- Locates a front foot of a hot chamber under an oven's cabinet. The chamber may grow away from the middle of its door flange, but not move otherwise.
- Datum: the foot's centre; x outward to the oven's side, y to the back.
- A 14 mm sleeve hangs from the foot, within 3 mm of the datum when cold. The flange's middle lies at x -336.5, y -200. Growth is 17e-6 per kelvin over 210 K.
- The guide sits under a flat steel bar with two M6 threads at y ±29. Their washers are 17 mm across.
- The sleeve ends 5 mm below the bar, in a 21 mm washer. This must hang free, yet stop the chamber from lifting.
- Load: door springs push the chamber back with up to 812 N; allow half on one guide.
- Near a mopped floor.
- One left and one right, mirrored: 600 a year.

A slot lets the sleeve move one way only, so it must point at the flange's middle: atan(200 / 336.5) = 31° from the x axis. The guide is a flat plate, 40 x 86 x 4 mm, laser cut from S235 and zinc plated against damp.

- **Slot 14.5 x 24 mm.** It leaves 0.25 mm each side of the sleeve and 5 mm each way along it. Growth needs 391 x 17e-6 x 210 = 1.4 mm. The 21 mm washer can't pass the slot, so the chamber can't lift off.
- **4 mm thick** leaves the washer 1 mm of air, so nothing clamps the foot.
- **Bolt holes of 12 mm** for M6. The plate shifts 3 mm any way to meet its cold sleeve, as far as that may hang out. Holes of 11 mm would give 2.5 mm, and the slot's play adds only 0.25 mm: 0.25 mm short for a sleeve that hangs 3 mm out across the slot. The 17 mm washers still cover the holes, but for a sliver of 0.5 mm at full shift. Friction then holds it: two bolts at about 5 kN give 2 x 5,000 x 0.15 = 1,500 N, against 406 / cos 31° = 474 N.

Turned over, the same plate serves the other side.

The part in build123d (millimetres):

```python
"""Front foot guide. Set to its cold sleeve and bolted under the steel bar; z = 0 is the middle of its thickness. Its slot points at the flange's middle: with the guides of the other three feet it holds the chamber, and lets it grow away from the door"""

from math import atan2, degrees
from build123d import *

BOTH = (-1, 1)
CUT = Mode.SUBTRACT
SKIN = 1.2
FRONT_T = 2
CHAMBER = 600
WALL = 4
BREAK_T = 2
FLANGE_Y = SKIN + FRONT_T + BREAK_T
OUTER = CHAMBER / 2 + WALL
RIB_H = 65
RIB_PITCH = 214
RIB_MID_Y = 312
SLEEVE_D = 14
FOOT_ROOM = 5
GUIDE_W = 40
GUIDE_L = 86
GUIDE_T = 4
GUIDE_PLAY = 0.5
GUIDE_HOLE = 12
GUIDE_BOLTS_APART = 58
FOOT_HOLE = SLEEVE_D + 2 * FOOT_ROOM
FOOT_X = OUTER + RIB_H / 2
RIB_YS = [RIB_MID_Y + s * RIB_PITCH / 2 for s in BOTH]
foot_y = RIB_YS[0]

with BuildPart() as part:
    with BuildSketch():
        RectangleRounded(GUIDE_W, GUIDE_L, 4)
        SlotOverall(FOOT_HOLE, SLEEVE_D + GUIDE_PLAY, rotation=round(degrees(atan2(foot_y - FLANGE_Y, FOOT_X))), mode=CUT)
        with GridLocations(0, GUIDE_BOLTS_APART, 1, 2):
            Circle(GUIDE_HOLE / 2, mode=CUT)
    extrude(amount=GUIDE_T / 2, both=True)

result = part.part
```
